- Carries two M6 terminal studs, 18 mm apart, through the aluminium deck of an oil-filled relay into a dry terminal box.
- Datum: the seat milled into the deck's top, a round-ended slot 37.5 × 19.5 and 0.5 mm deep. The deck is 8 mm thick there, with 9.5 mm holes. Each hole has a recess 14.5 across and 1.5 deep for an O-ring 9 × 2.
- A block below has sockets 9.5 across and 5.5 deep against the deck.
- Each stud gets its own O-ring, 6 × 1.5, kept in by a 12 mm washer above it.
- The ring lugs lie 4.6 mm above the bush, all pointing one way, and must neither touch nor turn.
- Behind the studs' centreline there is 9.5 mm of room.
- 2 N m on the nuts, about 1,700 N a stud. 2.5 kV test, oil to 100 °C.
- Yearly: 4,000. Tools without slides.

One moulding can do three jobs: insulate, hold the seals and part the lugs. I use flame-retardant PBT with 30% glass, which keeps its size in damp air better than nylon.

Two sleeves, 9 mm across, run 13 mm down: 8 through the deck and 5 into the block. They taper by 0.6° for the mould.

Above the deck each stud has a boss 12.5 across and 4.5 high. The O-ring's room in it is 8.4 wide and 2.5 deep. That leaves 1.2 mm for the 1.5 mm cord, a squeeze of 20%, and a 20° lead-in guides the ring in. The washer bears on the 49 mm² left round it, at 34 MPa. The bush's underside closes the deck's recess and squeezes the other ring by 25%. Its pad, 36 × 18 and 1 mm high, stands in the milled seat with 0.75 mm to spare all round, and holds the wider tray 0.5 mm clear of the deck.

Three barriers and a back wall, 1.8 mm thick, rise 17.8 mm from the milled seat, nearly 9 above the lugs' seat. Each lug lies in a bay 16 mm wide. The back wall ends 9.2 mm behind the studs.

CAD program (FreeCAD, mm):

```python
"""Terminal bush. Sleeves for two studs, under a tray whose barriers part the lugs and keep them from turning."""

import FreeCAD as App
import Part
from FreeCAD import Vector
from math import radians, tan

MOULD_DRAFT = 0.6
LEAD_IN = tan(radians(20))  # slope of edges that an O-ring passes, ISO 3601-2
TERMINAL_PITCH = 18
BUSH_T, BUSH_BOSS, BUSH_PAD_W, BUSH_PAD, BUSH_BORE = 4.5, 12.5, 18, 1, 6.2
BUSH_SLEEVE_D, BUSH_SLEEVE = 9, 13  # through the deck and on into the block
BARRIER_T, BARRIER_H, BARRIER_YS = 1.8, 15, (-9.2, 16)
STUD_GLAND_D = 8.4
STUD_GLAND = 2.5
STUD_GLAND_LEAD = 0.9


def gland(d, depth, lead):
    """The room for an O-ring, down from z = 0, with a lead-in."""
    room = Part.makeCylinder(d / 2, depth - lead, Vector(0, 0, -depth))
    return room.fuse(Part.makeCone(d / 2, d / 2 + lead * LEAD_IN, lead, Vector(0, 0, -lead)))


def barrier_outline(z, inset):
    """The outline of the back wall and its three barriers at height z, drawn in by inset."""
    half = BARRIER_T / 2 - inset
    y0, y1, y2 = back + inset, back + BARRIER_T - inset, front - inset
    p = TERMINAL_PITCH
    points = [
        (-p - half, y0), (p + half, y0), (p + half, y2), (p - half, y2),
        (p - half, y1), (half, y1), (half, y2), (-half, y2),
        (-half, y1), (-p + half, y1), (-p + half, y2), (-p - half, y2),
    ]
    return Part.makePolygon([Vector(x, y, z) for x, y in points + points[:1]])


(back, front), floor, lean = BARRIER_YS, BUSH_PAD + BARRIER_T, BUSH_SLEEVE * tan(radians(MOULD_DRAFT))

x, r = TERMINAL_PITCH / 2, BUSH_PAD_W / 2
slot = Part.Wire([
    Part.LineSegment(Vector(-x, -r, 0), Vector(x, -r, 0)).toShape(),
    Part.Arc(Vector(x, -r, 0), Vector(x + r, 0, 0), Vector(x, r, 0)).toShape(),
    Part.LineSegment(Vector(x, r, 0), Vector(-x, r, 0)).toShape(),
    Part.Arc(Vector(-x, r, 0), Vector(-x - r, 0, 0), Vector(-x, -r, 0)).toShape(),
])
pad = Part.Face(slot).extrude(Vector(0, 0, BUSH_PAD))

width = 2 * TERMINAL_PITCH + BARRIER_T
tray = Part.makeBox(width, front - back, BARRIER_T, Vector(-width / 2, back, BUSH_PAD))

barriers = Part.makeLoft([
    barrier_outline(floor, 0),
    barrier_outline(floor + BARRIER_H, BARRIER_H * tan(radians(MOULD_DRAFT))),
], True, True)

bush = pad.fuse(tray).fuse(barriers)
for x in (-TERMINAL_PITCH / 2, TERMINAL_PITCH / 2):
    bottom = Vector(x, 0, -BUSH_SLEEVE)
    bush = bush.fuse(Part.makeCylinder(BUSH_BOSS / 2, BUSH_T, Vector(x, 0, 0)))
    bush = bush.fuse(Part.makeCone(BUSH_SLEEVE_D / 2 - lean, BUSH_SLEEVE_D / 2, BUSH_SLEEVE, bottom))
    bush = bush.cut(Part.makeCone(BUSH_BORE / 2 + lean, BUSH_BORE / 2, BUSH_SLEEVE, bottom))
    bush = bush.cut(Part.makeCylinder(BUSH_BORE / 2, BUSH_T, Vector(x, 0, 0)))
    bush = bush.cut(gland(STUD_GLAND_D, STUD_GLAND, STUD_GLAND_LEAD).translated(Vector(x, 0, BUSH_T)))

result = bush.removeSplitter()
Part.show(result)
```
